This printed board backs a card cage, joining 26 card sockets to a power header. Datum: its middle, x right, y far; sizes in mm.

- M3 screws into spacers: x ±51.5, ±142.5; y 0, ±145.
- Sockets: 13 columns leftward from x 121.5 at 20.32; rows y ±75. Each has 2 x 50 tails, 0.6 x 0.25, at 2.54 both ways, long rows along y, and 2.5 eyelets at (+1.0, ±67.31) from its middle.
- Header at (140, -47): 1.1 round tails, two columns 5.5 apart, nine each at 4.2.
- 24 in-line networks (nine leads at 2.54, body 22.4 x 2.1) and ten axial resistors, 0.5 leads: places free beside the sockets.
- A 0.5 wire link beside slots 7 to 12 from the right.
- Socket tails reach 3.5 below the top face; at least 1 must show.
- 95 N a socket, bend under 2.
- 5 V, 20 A.
- Room 340 x 345.
- 200 a year.

Tail length and bending settle the thickness. At 2.0 mm the tails show 1.5 mm. A 145 mm wide strip between the middle screw columns bends 95 x 103³ / (48 x 20,000 x 96.7) = 1.1 mm. At 1.6 mm it would bend 2.2 mm. Bending between the screw rows adds to this, so the total is tested.

The board is four-layer FR4, with inner planes for the 20 A. Its 305 x 310 mm outline leaves 10 mm outside the outer screw centres.

Plated holes are 0.3 mm over round leads: 0.8 mm for networks, resistors and links, 1.4 mm for the header. Socket tails, 0.65 mm across corners, get 1.0 mm. Each row of fifty is drawn as one envelope but drilled as separate holes. Eyelets get 2.7 mm and screws 3.5 mm.

Eighteen networks stand right of the far sockets and six left of the near ones. Those in line are 25.4 mm apart, leaving 3 mm between bodies.

The part in CadQuery (millimetres):

```python
"""Board."""

import cadquery as cq

PITCH = 2.54
BOARD_W, BOARD_D, BOARD_T = 305, 310, 2.0
MOUNT_D, MOUNT_XS, MOUNT_YS = 3.5, (-142.5, -51.5, 51.5, 142.5), (-145, 0, 145)  # for M3 screws into spacers on the cage's rails
SLOTS, SLOT_PITCH, SLOT_1_X = 13, 8 * PITCH, 121.5  # IEC 60297 card guides at 4 HP; slots count from the right
NEAR, FAR = -75, 75  # middles of the two rows of sockets
CONTACT_HOLE, HEADER_HOLE, LEAD_HOLE = 1.0, 1.4, 0.8  # plated
WAYS = 50
FIX_X, FIX_SPAN = 1.0, 53 * PITCH
FIX_D = 2.7  # takes the 2.5 eyelet
HEADER_AT = (140, -47)
CELLS = 9
CELL_PITCH = 4.2
TAIL_ROWS = 5.5
NETWORK_PINS = 9
RESISTOR_SPAN = 4 * PITCH
INNER_PAIR, OUTER_PAIR, LEFT_PAIR = (135.5, 138), (143, 145.5), (-131.5, -136.5)  # x of two terminators side by side
LEFT_PULL_UP_X, RIGHT_PULL_UP_X = -141.5, 130
LINK_SPAN, GRANT_WAY, LOCAL_SLOTS = 2 * PITCH, 10, 6


def way_y(row, way):
    """y of a pair of contacts; way 0 holds pins 1 and 2, at the near end."""
    return row + (way - (WAYS - 1) / 2) * PITCH


def pairs(xs, row, ways):
    return [(x, way_y(row, way)) for way in ways for x in xs]


SLOT_XS = [SLOT_1_X - k * SLOT_PITCH for k in range(SLOTS)]
MOUNTS = [(x, y) for x in MOUNT_XS for y in MOUNT_YS]
SOCKETS = [(x, row) for row in (NEAR, FAR) for x in SLOT_XS]
DUAL_NETWORKS = pairs(LEFT_PAIR, NEAR, (14, 24, 34))
NETWORKS = pairs(INNER_PAIR, FAR, [3]) + pairs(OUTER_PAIR + INNER_PAIR, FAR, (13, 23, 33, 43))
SYSTEM_RESISTORS = pairs(LEFT_PAIR, NEAR, (0.5, 6.5)) + pairs(INNER_PAIR, NEAR, [20])  # the pull-down of a pair comes first
LOCAL_RESISTORS = pairs(OUTER_PAIR, FAR, [1])
LONE_RESISTORS = pairs([LEFT_PULL_UP_X], NEAR, [22.5]) + pairs([RIGHT_PULL_UP_X], FAR, [33])
RESISTORS = SYSTEM_RESISTORS + LOCAL_RESISTORS + LONE_RESISTORS
LINKS = [(x - SLOT_PITCH / 2, way_y(NEAR, GRANT_WAY)) for x in SLOT_XS[LOCAL_SLOTS:-1]]
SOCKET_FIXINGS = [(FIX_X, end * FIX_SPAN / 2) for end in (-1, 1)]
CELL_YS = [(CELLS // 2 - k) * CELL_PITCH for k in range(CELLS)]
HEADER_TAILS = [(side * TAIL_ROWS / 2, y) for side in (1, -1) for y in CELL_YS]
NETWORK_LEADS = [(0, (k - NETWORK_PINS // 2) * PITCH) for k in range(NETWORK_PINS)]
RESISTOR_LEADS = [(0, end * RESISTOR_SPAN / 2) for end in (-1, 1)]
LINK_LEADS = [(end * LINK_SPAN / 2, 0) for end in (1, -1)]


def spread(places, offsets):
    return [(x + dx, y + dy) for x, y in places for dx, dy in offsets]


CONTACT_ROWS = spread(SOCKETS, [(side * PITCH / 2, 0) for side in (1, -1)])
EYELETS = spread(SOCKETS, SOCKET_FIXINGS)

drills = {MOUNT_D: MOUNTS, FIX_D: EYELETS, HEADER_HOLE: spread([HEADER_AT], HEADER_TAILS),
          LEAD_HOLE: spread(DUAL_NETWORKS + NETWORKS, NETWORK_LEADS) + spread(RESISTORS, RESISTOR_LEADS) + spread(LINKS, LINK_LEADS)}
board = cq.Workplane("XY").rect(BOARD_W, BOARD_D)
for d, places in drills.items():
    board = board.pushPoints(places).circle(d / 2)
board = (
    board.pushPoints(CONTACT_ROWS)  # no slot is cut: each row is drilled as fifty plated holes, drawn here as their envelope
    .slot2D((WAYS - 1) * PITCH + CONTACT_HOLE, CONTACT_HOLE, 90)
    .extrude(BOARD_T)
)

result = board
```
